- Closes one side of a drone's eight-sided centre, between two arms, and lets cooling air reach the speed controllers behind it.
- Stands between two horizontal 1.5 mm plates, 35 mm apart.
- Each plate has two slots for it, 1.75 x 12.4 mm, centred 36 mm either side of the strip's middle and 194.25 mm from the aircraft's centre.
- The arms leave at 22.5° to either side. Each must slide straight out with its 34 mm wide root block and a bolt head standing 2.2 mm proud, without removing the strip.
- Load: handling, and light pressure from the plates' edges.
- Outdoor use, with dust and light rain.
- 80 a year.

The part is flat and needs many openings, so I laser-cut it from 1.5 mm 7075 sheet, then tumble and anodise it. It needs no screws. Two 12 mm tabs on each long edge enter the plates' slots and end flush with their outer faces, and the 35 mm body between them keeps the plates' edges apart. The tabs' corners are chamfered 0.8 mm so that they find the slots.

The arms set the length. At 117 mm, the strip's inner corner stands 20.0 mm from the arm's centreline. The root block and bolt head reach 17 + 2.2 = 19.2 mm, so the arm slides out with 0.8 mm to spare.

Four 24 mm holes at 29 mm pitch open about 1,810 mm², or 44% of the body. They leave 5 mm between holes and 3 mm at the ends and the upper edge, enough for a piece that carries so little.

The model, in OpenSCAD:

```openscad
// Vent strip, drawn lying flat: x runs along it from its middle, y up from the lower plate's top face, and z outward.

$fn = 96;

PLATE_T = 1.5;
HUB_GAP = 35;
STRIP_L = 117;
VENT_D = 24;
VENT_PITCH = 29;
VENT_Z = 20;
TAB_X = 36;
TAB_W = 12;
TAB_CHAMFER = 0.8;

// A bar across the strip whose chamfered ends are the two tabs
module tabs() {
    tab_l = HUB_GAP + 2 * PLATE_T;
    hull() {
        square([TAB_W, tab_l - 2 * TAB_CHAMFER], center = true);
        square([TAB_W - 2 * TAB_CHAMFER, tab_l], center = true);
    }
}

module shape() {
    difference() {
        translate([0, HUB_GAP / 2]) {
            square([STRIP_L, HUB_GAP], center = true);
            for (x = [-TAB_X, TAB_X])
                translate([x, 0]) tabs();
        }
        for (i = [0 : 3])
            translate([(i - 1.5) * VENT_PITCH, VENT_Z]) circle(d = VENT_D);
    }
}

linear_extrude(height = PLATE_T) shape();
```
